This panel closes the right side of a cleanroom robot's column and carries its connections. Zero is the lower front M5 thread; sizes go back, then up.

- Column: M5 at 0 and 148, each at 0, 230 and 460. Opening 8 to 140 by 8 to 452. Seat from -7; next cover at 154.5; seat ends at 471 up.
- Electrical connector at (39, 128): body 33 x 56 through the panel, in a cut-out of 35 x 66, M4 screws at ±16 and ±41.5. It is plugged by hand. It brings in 200 V, so the panel must be earthed, which its M5 screws do.
- Air union at (109, 102), thread M12 x 1.
- Battery, throttle and lamps behind the panel fill 34 to 114 by 216 to 335. They must be reached with the robot plugged in. A hatch of 11 to 137 by 186 to 352 covers that access, with M4 screws at 24 and 124 by 193 and 345.

All screws go in from outside. Yearly need: 400.

Everything here is holes in a flat plate, so I laser-cut it from 1.5 mm 5052 and paint it. On the outside, a 10 mm circle round each M5 hole is masked from the paint, so that the 9.5 mm screw heads bear on bare metal and earth the panel. The outline of 160.5 x 474 mm covers the opening with at least 14 mm to spare.

M4 threads cut in 1.5 mm sheet would have only two turns, and nobody can hold nuts behind a closed panel. The four connector holes and four hatch holes are therefore 5.4 mm, for self-clinching M4 nuts pressed in from behind.

The access window is 106 x 136 mm, from 21 to 127 and from 201 to 337. It clears the battery, throttle and lamps, and leaves the hatch 10 mm of overlap at the sides and 15 above and below. Its corners have a radius of 8. The connector's cut-out is 35 x 66, and the air union gets a plain 12.5 mm hole.

CAD program (build123d, mm):

```python
"""Connector cover. x = 0 is its inner face; x points outward, y back and z up. The lower front M5 thread lies at y = -229, z = 98."""

from build123d import *

RIGHT = (1, 0, 0)
CUT = Mode.SUBTRACT
CLEAR = {2: 2.4, 2.5: 2.9, 3: 3.4, 4: 4.5, 5: 5.5, 6: 6.6, 8: 9, 10: 11}
SHEET = 1.5


def grid(us, vs):
    return [(u, v) for u in us for v in vs]


def shifted(points, by):
    return [(u + by[0], v + by[1]) for u, v in points]


def about(middle, size):
    return (middle - size / 2, middle + size / 2)


SIDE_Y, SIDE_Z = (-235.5, -75), (91, 565)
SIDE_SCREWS = grid([-229, -81], [98, 328, 558])
SOCKET_AT = (-190, 226)
SOCKET_HOLES, SOCKET_CUTOUT = grid(about(0, 32), about(0, 83)), (35, 66)
INLET_THREAD = 12
AIR_AT = (-120, 200)
BATTERY_WINDOW = ((-208, -102), (299, 435))
BATTERY_HATCH_SCREWS = grid([-205, -105], [291, 443])


def outline(corners):
    """A polygon through (u, v) or (u, v, radius)."""
    with BuildSketch() as sketch:
        with BuildLine():
            Polyline(*[c[:2] for c in corners], close=True)
        make_face()
        for u, v, radius in (c for c in corners if len(c) == 3 and c[2]):
            fillet(sketch.vertices().sort_by_distance((u, v, 0))[0], radius)
    return sketch.sketch if sketch.face().normal_at().Z > 0 else Sketch([-sketch.face()])


def rect(us, vs, radius=0):
    return outline([(us[0], vs[0], radius), (us[1], vs[0], radius), (us[1], vs[1], radius), (us[0], vs[1], radius)])


def on(axis, level, points):
    """Points (u, v) on the plane square to an axis: (y, z) for x, (x, z) for y, (x, y) for z."""
    return [{"x": (level, u, v), "y": (u, level, v), "z": (u, v, level)}[axis] for u, v in points]


def prism(sketch, axis, start, end, mode=Mode.ADD, draft=0):
    """Extrudes a sketch along an axis; with draft it narrows toward the end."""
    plane = {"x": Plane.YZ.offset(start), "y": Plane.XZ.offset(-start), "z": Plane.XY.offset(start)}[axis]
    way = Vector(on(axis, end - start, [(0, 0)])[0]).normalized()
    profile = plane * sketch
    body = extrude(profile, abs(end - start), dir=way, mode=Mode.PRIVATE if draft else mode)
    if draft:
        walls = [face for face in body.faces() if abs(face.normal_at().dot(way)) < 0.5]
        add(body.solid().draft(walls, Plane(plane.origin, z_dir=way), draft), mode=mode)


def drill(points, way, diameter, depth):
    with Locations(*[Plane(point, z_dir=way) for point in points]):
        Cylinder(diameter / 2, depth, align=(Align.CENTER, Align.CENTER, Align.MIN), mode=CUT)


def make_side_cover():
    with BuildPart() as part:
        prism(rect(SIDE_Y, SIDE_Z, 5), "x", 0, SHEET)
        drill(on("x", 0, SIDE_SCREWS), RIGHT, CLEAR[5], SHEET)
    return part.part


CLINCH = {4: (5.4, 7.9), 5: (6.4, 8.7)}  # shank, body

with BuildPart() as part:
    add(make_side_cover())
    prism(rect(about(SOCKET_AT[0], SOCKET_CUTOUT[0]), about(SOCKET_AT[1], SOCKET_CUTOUT[1]), 2), "x", 0, SHEET, CUT)
    prism(rect(*BATTERY_WINDOW, 8), "x", 0, SHEET, CUT)
    drill(on("x", 0, shifted(SOCKET_HOLES, SOCKET_AT) + BATTERY_HATCH_SCREWS), RIGHT, CLINCH[4][0], SHEET)
    drill(on("x", 0, [AIR_AT]), RIGHT, INLET_THREAD + 0.5, SHEET)

result = part.part
```
